Under the servo of a small robot's claw, this plate is drawn up to lock the servo and two upright side pieces in place, with about 20 N in each of two screws. Heights count from the servo's lower boss face, where the side pieces' shoulders also lie, and positions from the wrist axis at the claw's middle, x forward and y left: the servo's 6.9 mm hub turns at (15.8, 9), the side pieces are 3 mm thick at y = ±10.6 and end at x = 5 beside this plate, their shoulders run on over it to x = 9.6, M2.5 screws from above at (6.6, 0) and (25, 0) end 2.8 mm below the datum, and two from below, at (15.8, −9) and (0.6, 0), end 2 mm above it. The plate that the upper screws' heads press down has its underside at +10.2 mm, the servo's gear cover lies at +3.7, jaws turn 3.2 mm below the datum, and 50 are needed a year.

Jaws turn 3.2 mm below the bearing face, so the plate can be 3 mm thick with 0.2 mm of play. Its flat top bears on the servo's boss and on the side pieces' shoulders at once.

Three millimetres of thread is short for the clamping screws. Bosses 5 mm wide and 2 mm high stand at both, and bring the formed thread to 4.8 mm. They end 8.2 mm below the upper plate, so they never stop the clamping. A third boss serves the screw at (15.8, −9); it stays 1.7 mm under the gear cover. The screw at (0.6, 0) has the plate alone.

The hub turns in a 7.5 mm hole, 0.3 mm clear all round. Slots 3.3 mm wide and open to the rear take the side pieces.

PLA, filament-printed with the plain underside on the bed and the bosses upward; that face also comes out smooth where the jaws run. Pilot holes are drilled to 2.1 mm.

CAD program (CadQuery, mm):

```python
"""Locking plate. Bears on the servo's boss and under the side pieces' shoulders: the front screw clamps the servo, the rear one the side pieces.
z = 0 is the plate's underside, 3 mm below the servo's boss face."""

import cadquery as cq

T = 3  # this plate and the side pieces
FIT = 0.15  # each side of a side piece
SLOT = T + 2 * FIT  # slot for a side piece
EDGE = 0.3  # chamfer on the mouths of holes
PILOT_D = 2.1  # an M2.5 screw forms its thread in it
NUT_D, NUT_H = 5, 2  # a boss of two diameters, which lengthens a formed thread to two diameters
CLAMP_PITCH = 18.4  # the two screws from above
WEB_W = 18.2
MODULE = 2
TEETH = 9
JAW_X, JAW_Y = 15.8, MODULE * TEETH / 2
CLAW_FRONT, CLAW_REAR, CLAW_W, CLAW_R, CLAW_WING_R = 28.4, 2.7, 40, 9.5, 12
CLAW_TAIL = -3.2
TAIL_SCREW_X = 0.6
CLAW_SCREWS, LOWER_SCREWS = [(JAW_X + s * CLAMP_PITCH / 2, 0) for s in (1, -1)], [(JAW_X, -JAW_Y), (TAIL_SCREW_X, 0)]
WRIST_FOOT = 5


def claw_plate(tail, slot_end):
    """Two slots take the side pieces, and a tail lies between them."""
    claw = (
        cq.Workplane("XY")
        .moveTo((CLAW_FRONT + CLAW_REAR) / 2, 0)
        .rect(CLAW_FRONT - CLAW_REAR, CLAW_W)
        .extrude(T)
        .edges("|Z and >X")
        .fillet(CLAW_R)
        .edges("|Z and <X")
        .fillet(CLAW_WING_R)
    )
    tongue = (
        cq.Workplane("XY")
        .moveTo((JAW_X + tail) / 2, 0)
        .rect(JAW_X - tail, WEB_W - 2 * FIT)
        .extrude(T)
        .edges("|Z and <X")
        .fillet(2.5)
    )
    slots = (
        cq.Workplane("XY")
        .pushPoints([(0, s * (WEB_W + T) / 2) for s in (1, -1)])
        .rect(2 * (slot_end + FIT), SLOT)
        .extrude(T)
    )
    return claw.union(tongue).cut(slots)


lock = claw_plate(CLAW_TAIL, WRIST_FOOT)

# the servo's hub turns in it
lock = (
    lock.faces(">Z")
    .workplane(origin=(0, 0, 0))
    .pushPoints([(JAW_X, JAW_Y)])
    .hole(7.5)
    .faces(">Z")
    .edges()
    .filter(lambda edge: edge.IsClosed())
    .chamfer(EDGE)
)

# Pilot holes are chamfered only on the faces that screws enter
lock = (
    lock.faces(">Z")
    .workplane(origin=(0, 0, 0))
    .pushPoints(LOWER_SCREWS)
    .hole(PILOT_D)
    .faces("<Z")
    .edges()
    .filter(lambda edge: edge.IsClosed())
    .chamfer(EDGE)
)

# bosses with pilot holes through boss and plate
bosses = [(JAW_X, -JAW_Y), *CLAW_SCREWS]  # the first for the right jaw's pivot, under the servo
lock = (
    lock.faces(">Z")
    .workplane(origin=(0, 0, 0))
    .pushPoints(bosses)
    .circle(NUT_D / 2)
    .extrude(NUT_H)
    .faces(">Z")
    .workplane(origin=(0, 0, 0))
    .pushPoints(bosses)
    .cskHole(PILOT_D, PILOT_D + 2 * EDGE, 90)
)

result = lock
```
